A microscope hangs on this horizontal arm. The arm slides in a block with a 37 mm bore, 60 mm long, and needs at least 200 mm of travel. An M10 hand screw clamps it from the side. From below, a fixed screw with a 5.5 mm dog point reaches about 3 mm into the arm's envelope and must stop roll at every reach. The arm must not slide out of the block.

Near its front end it holds an upright pin of 15.82 mm, whose top ends level with the arm. An M8 hand screw from the same side as the clamp locks the pin, and a 20 mm washer rests above it. The pin carries 60 N, hanging 160 mm further out. Sag blurs the image, so stiffness counts more than strength. 3,000 a year.

Stiffness calls for the largest bar that slides in the bore: 36.9 mm ground C45 steel, 331 mm long, blackened. With the pin 244 mm out of the block, 60 N and its 9.6 N m bend the bar by only about 0.03 mm.

A flat, 16 mm from the axis, runs the full length. The clamp screw presses on it, so its marks do not spoil the sliding surface. The keyway underneath is 5.6 mm wide, 3.5 mm deep and about 245 mm long, so the dog point stays in it over the whole travel.

The pin's bore is reamed to 15.875 mm, 16 mm from the front end, which leaves 8 mm of steel ahead of it. An M8 thread runs from the flat into that bore for the locking screw. At the tail, an M4 hole in the flat takes a screw whose head meets the block before the arm can slide out. Both ends are chamfered to enter the bore easily.

The model, in FreeCAD:

```python
"""Boom. It runs along z, front end toward +z, with the pin's axis at z = 0. +x is down, and the hand screws come from -y."""

import FreeCAD as App
import Part
from FreeCAD import Vector

PITCH = {3: 0.5, 4: 0.7, 5: 0.8, 6: 1, 8: 1.25, 10: 1.5}  # ISO coarse threads
LEFT = Vector(-1, 0, 0)
FAR = Vector(0, 1, 0)


class Drilled:
    """A drilled hole. With thread, d is the major diameter and the pilot runs on to depth."""

    def __init__(self, at, along, d, depth, thread=0):
        self.at = at
        self.along = along
        self.d = d
        self.depth = depth
        self.thread = thread


BAR_D = 36.9
POINT = 0.3
BOOM_L = 331
BOOM_FLAT = 16
PIN_END = 16
PIN_BORE = 15.875  # 5/8 inch mounting pin
BOOM = [(BAR_D - 4, PIN_END - BOOM_L), (BAR_D, PIN_END - BOOM_L + 2), (BAR_D, PIN_END - 1.5), (BAR_D - 3, PIN_END)]
TAIL = PIN_END - BOOM_L + 7
BOOM_HOLES = [Drilled(Vector(BAR_D / 2, 0, 0), LEFT, PIN_BORE, BAR_D + 2),
              Drilled(Vector(0, -BOOM_FLAT, 0), FAR, 8, 15, 12), Drilled(Vector(0, -BOOM_FLAT, TAIL), FAR, 4, 12, 9)]
KEYWAY_W = 5.6
KEYWAY_DEEP = 3.5
KEYWAY_Z = (-280, -40)


def on(at, along):
    """A place whose z axis points along."""
    return App.Placement(at, App.Rotation(Vector(0, 0, 1), along))


def turned(outside):
    points = [(0, outside[0][1])] + outside + [(0, outside[-1][1]), (0, outside[0][1])]
    profile = Part.makePolygon([Vector(d / 2, 0, z) for d, z in points])
    return Part.Face(profile).revolve(Vector(0, 0, 0), Vector(0, 0, 1), 360)


def drill(part, holes):
    """Cuts the holes, with their drill points, out of the part."""
    for hole in holes:
        pilot = hole.d - PITCH[hole.d] if hole.thread else hole.d
        rows = [(hole.d, -0.5)]
        if hole.thread:
            rows += [(hole.d, hole.thread), (pilot, hole.thread)]
        tool = turned(rows + [(pilot, hole.depth), (0.02, hole.depth + POINT * pilot)])
        tool.Placement = on(hole.at, hole.along)
        part = part.cut(tool)
    return part


flat = Part.makeBox(2 * BAR_D, BAR_D, 2 * BOOM_L, Vector(-BAR_D, -BOOM_FLAT - BAR_D, -BOOM_L))

x = BAR_D / 2 - KEYWAY_DEEP
r = KEYWAY_W / 2
low, high = KEYWAY_Z
slot = Part.Wire([
    Part.LineSegment(Vector(x, -r, low), Vector(x, -r, high)).toShape(),
    Part.Arc(Vector(x, -r, high), Vector(x, 0, high + r), Vector(x, r, high)).toShape(),
    Part.LineSegment(Vector(x, r, high), Vector(x, r, low)).toShape(),
    Part.Arc(Vector(x, r, low), Vector(x, 0, low - r), Vector(x, -r, low)).toShape(),
])
keyway = Part.Face(slot).extrude(Vector(KEYWAY_DEEP + 1, 0, 0))
boom = turned(BOOM).cut(flat).cut(keyway)

result = drill(boom, BOOM_HOLES)
Part.show(result)
```
